This wall closes the right side of a toy walker's greased gear case; 20,000 a year. Places are (forward, up) in mm from the crank axis, depths from the wall's inner face: a 6 mm crank journal turns at (0, 0), from 0.7 to 6.3 outside, pressing with up to 150 N; 2 mm gear shafts stand at (5.5, 12.3), ending 1.6 outside, and (19, 11.9), ending 6.5 outside, their gears ending 0.2 and 2.2 inside; 3 mm axles pass at (±56.5, 0), 2.9 mm screws at (±40.3, 0), a 3 mm screw at (0, 19.5), an M2 rod at (15, 0), and 2.2 mm screws at (5, 33) and (82, 24.3), the last under foam. A fang pivots at (56.2, 11.6) on a 2.8 mm peg, with a 4 × 1.5 O-ring on its 4.2 mm trunnion; its 2.8 mm guide peg, at (89, 15.6), may swing 4° down and 9° up, and a motor's flat, 5.7 inside, 12.3 up, 10.5 to 35.5 behind, needs holding.

Many bearings and stops in one wall call for a moulding. ABS, 2.5 mm thick, does it, with every hole along one pull.

- **Crank:** a 9 mm boss stands 6.1 mm from the inner face. Less the 0.3 mm chamfers at its mouth and on the journal's end, the journal bears over 4.8 mm: 150/(6 × 4.8) = 5.2 MPa. The bore is 6.15 mm at its mouth and tapers with the draft.
- **Gears:** 5 mm bosses inside meet the gears' ends. The hole at (5.5, 12.3) is blind and leaves 0.7 mm of wall.
- **Fang:** a cup of 6.6 mm bore leaves 1.2 mm round the trunnion, which squeezes the 1.5 mm cord by a fifth. A 3.4 mm slot, curved about the pivot, stops the peg at both ends of its swing.
- **Motor:** two ribs cross the can and are 0.04 mm higher than the gap, so they press it into its seat.
- **Foam side:** the screw at (82, 24.3) has a 1 mm deep counterbore.

The part in build123d (millimetres):

```python
"""Right plate."""

import math
from build123d import *

RIGHT, LEFT = -1, 1
DRAFT = 0.6
SLOPE = math.tan(math.radians(DRAFT))
AXLE_X = 56.5
GUIDE = (0, 19.5)
ROD_HOLE = 3.2
EDGE_BREAK = 0.3
END_PLAY = 0.2
PLATE_Y, PLATE_T = 14, 2.5
PLATE_REAR = [(-66.5, 14), (-67, 9), (-64.5, 2.5), (-64.5, -4)]
PLATE_BELLY = [[(-64.5, -4), (-55, -7), (-40, -6.5), (-27, -5)], [(-27, -0.5), (-14, -2.5), (3, -7), (14.5, -7.5)]]
PLATE_TREAD = [(14.5, -5), (29, -5), (29, -7.5), (40, -7), (40, -4.5), (54, -3), (54, -5.5), (65, -4), (65, -1), (78.5, 2), (79, -1), (90, 2), (89.5, 5)]
TREAD_ROUND = 0.6
PLATE_NOSE = [(100, 8.5), (108, 12.5), (111, 17), (108, 22), (102, 25.5), (92, 28.5)]
PLATE_BACK = [(60, 39), (35, 50), (16, 58), (-6, 57), (-24, 42), (-42, 31), (-59, 22)]
CRANK_BOSS_D, CRANK_BOSS_Y = 9, 20.1
CHASSIS_SCREWS = [(-40.3, 0), (40.3, 0)]
TIE_ROD = (15, 0)
TOP_SCREW = (5, 33)
NOSE_SCREW, MOTOR_SCREWS = (82, 24.3), [(-10.5, 42), (21.5, 42)]  # all under the foam; the motor screws are in the left plate only
SUNK_SCREWS = {RIGHT: [NOSE_SCREW], LEFT: [NOSE_SCREW, *MOTOR_SCREWS]}
SMALL_HOLE, SUNK_D, SUNK_DEPTH = 2.4, 4.6, 1
JOURNAL_D = 6
JOURNAL_PLAY = 0.15
MODULE = 0.6
PINION_TEETH = 10
WHEEL_TEETH = 35
CENTRES = MODULE * (PINION_TEETH + WHEEL_TEETH) / 2
CROWN_SHAFT_ANGLE, IDLER_SHAFT_ANGLE = -24, -92
SHAFT_D = 2
CROWN_SHAFT_L = 31.2
HUB_D, WHEEL_T, PINION_L = 5, 1.6, 4.8
FIRST_GEAR_Y = 5.4
SECOND_GEAR_Y = 7.4
THRUST_GAP = 0.02  # the mesh pushes the crown and the second gear out against the plate; their end play lies on the inner side
MOTOR_FLATS = 15
MOTOR_REACH = 16
MOTOR_Y = 0.8
MOTOR_ANGLE = {RIGHT: 90, LEFT: 0}
MOTOR_RIBS = (9, 19)
RIB_CRUSH = 0.04
WALL = 1.5
SCOOP_PIVOT, SCOOP_GUIDE, SCOOP_RANGE = (56.2, 11.6), (32.8, 4), (-4, 9)
SCOOP_W = 20
SCOOP_PEG_D = 2.8
PIVOT_HOLE = 3
GUIDE_SLOT_W = 3.4
CUP_D = 9.6
CUP_BORE = 6.6


def toward(start, angle, length):
    return start[0] - length * math.sin(math.radians(angle)), start[1] + length * math.cos(math.radians(angle))


def bearing(start, end):
    return math.degrees(math.atan2(start[0] - end[0], end[1] - start[1]))


CRANK_AXIS = (0, 0)
AXLES = {"rear": (-AXLE_X, 0), "front": (AXLE_X, 0)}
CROWN_SHAFT = toward(CRANK_AXIS, CROWN_SHAFT_ANGLE, CENTRES)
IDLER_SHAFT = toward(CROWN_SHAFT, IDLER_SHAFT_ANGLE, CENTRES)


def post(at, d, z0, z1):
    """A round post that narrows from z0 to z1."""
    height = abs(z1 - z0)
    return Solid.make_cone(d / 2, d / 2 - height * SLOPE, height, Plane((*at, z0), z_dir=(0, 0, z1 - z0)))


def pin(at, d, z0, z1):
    return Solid.make_cylinder(d / 2, z1 - z0, Plane((*at, z0)))


def turned(profile):
    """A solid of revolution from (radius, z) corners."""
    with BuildPart() as part:
        with BuildSketch(Plane.XZ):
            Polygon(*profile, align=None)
        revolve(axis=Axis.Z)
    return part.part


def bore(at, d, z0, z1):
    """A hole from z0 up to z1, with a lead-in at z0."""
    return Pos(*at) * turned([(0, z0), (d / 2 + EDGE_BREAK, z0), (d / 2, z0 + EDGE_BREAK), (d / 2, z1), (0, z1)])


GEAR_L = WHEEL_T + PINION_L
IDLER_BOSS, CROWN_BOSS = FIRST_GEAR_Y + GEAR_L + 0.1 - PLATE_Y, SECOND_GEAR_Y + GEAR_L + THRUST_GAP - PLATE_Y
CUP_L = PLATE_Y - SCOOP_W / 2 - 2 * END_PLAY


def guide_slot(side):
    """An arc about the scoop's pivot; the peg meets its ends at the ends of the range."""
    radius = math.hypot(*SCOOP_GUIDE)
    spare = math.degrees((GUIDE_SLOT_W - SCOOP_PEG_D) / 2 / radius)
    lifts = (SCOOP_RANGE[0] + spare, 0, SCOOP_RANGE[1] - spare)
    path = [toward(SCOOP_PIVOT, bearing((0, 0), SCOOP_GUIDE) + lift, radius) for lift in lifts]
    with BuildPart() as slot:
        with BuildSketch():
            SlotArc(Edge.make_three_point_arc(*[(-side * x, z) for x, z in path]), GUIDE_SLOT_W)
        extrude(amount=PLATE_T, dir=(0, 0, 1))
    return slot.part


def plate_holes(side):
    """Cored from the inner face, where the round ones are led in. The crown shaft's is blind."""
    plain = [(TIE_ROD, 2.3), (SCOOP_PIVOT, PIVOT_HOLE)] + [(at, SMALL_HOLE) for at in SUNK_SCREWS[side] + [TOP_SCREW] * (side == RIGHT)]
    plain += [(at, ROD_HOLE) for at in (*AXLES.values(), *CHASSIS_SCREWS, GUIDE)]
    bearings = [(IDLER_SHAFT, SHAFT_D + 0.05, IDLER_BOSS, PLATE_T),
                (CROWN_SHAFT, SHAFT_D + 0.05, CROWN_BOSS, CROWN_SHAFT_L / 2 + END_PLAY - PLATE_Y), (SCOOP_PIVOT, CUP_BORE, -CUP_L, 0)]
    return [guide_slot(side), *(bore((-side * x, z), *sizes) for (x, z), *sizes in [(*hole, 0, PLATE_T) for hole in plain] + bearings)]


side = RIGHT

with BuildPart() as plate:
    with BuildSketch() as outline:
        with BuildLine():
            Spline(*PLATE_REAR[:3])
            Line(*PLATE_REAR[2:])
            Spline(*PLATE_BELLY[0])
            Line(PLATE_BELLY[0][-1], PLATE_BELLY[1][0])
            Spline(*PLATE_BELLY[1])
            Polyline(PLATE_BELLY[1][-1], *PLATE_TREAD)
            Spline(PLATE_TREAD[-1], *PLATE_NOSE)
            Spline(PLATE_NOSE[-1], *PLATE_BACK, PLATE_REAR[0])
        make_face()
        fillet(outline.vertices().filter_by(lambda v: v.Y <= PLATE_TREAD[-1][1] + 0.01 and v.X > PLATE_REAR[-1][0] + 1), TREAD_ROUND)
    extrude(amount=PLATE_T, dir=(0, 0, 1))
    chamfer(plate.faces().sort_by(Axis.Z)[-1].edges(), EDGE_BREAK)
    add(post(CRANK_AXIS, CRANK_BOSS_D, PLATE_T, CRANK_BOSS_Y - PLATE_Y))
    add(post(CRANK_AXIS, JOURNAL_D + JOURNAL_PLAY, CRANK_BOSS_Y - PLATE_Y, 0), mode=Mode.SUBTRACT)  # tapered like the crank's journal
    chamfer(plate.faces().sort_by(Axis.Z)[-1].inner_wires()[0].edges(), EDGE_BREAK)
    # thrust bosses, the friction ring's cup, counterbores and motor ribs
    add(post(IDLER_SHAFT, HUB_D, 0, IDLER_BOSS))
    add(post(CROWN_SHAFT, HUB_D, 0, CROWN_BOSS))
    add(post(SCOOP_PIVOT, CUP_D, 0, -CUP_L))
    add([pin(at, SUNK_D, PLATE_T - SUNK_DEPTH, PLATE_T) for at in SUNK_SCREWS[side]], mode=Mode.SUBTRACT)
    with BuildSketch() as ribs:
        with Locations(*[toward(CROWN_SHAFT, MOTOR_ANGLE[side], MOTOR_REACH + along) for along in MOTOR_RIBS]):
            Rectangle(12, WALL, rotation=MOTOR_ANGLE[side])
    extrude(ribs.sketch, amount=PLATE_Y - MOTOR_Y - MOTOR_FLATS / 2 + RIB_CRUSH, dir=(0, 0, -1), taper=DRAFT)
    if side == LEFT:
        mirror(about=Plane.YZ, mode=Mode.REPLACE)
    add(plate_holes(side), mode=Mode.SUBTRACT)

result = plate.part
```
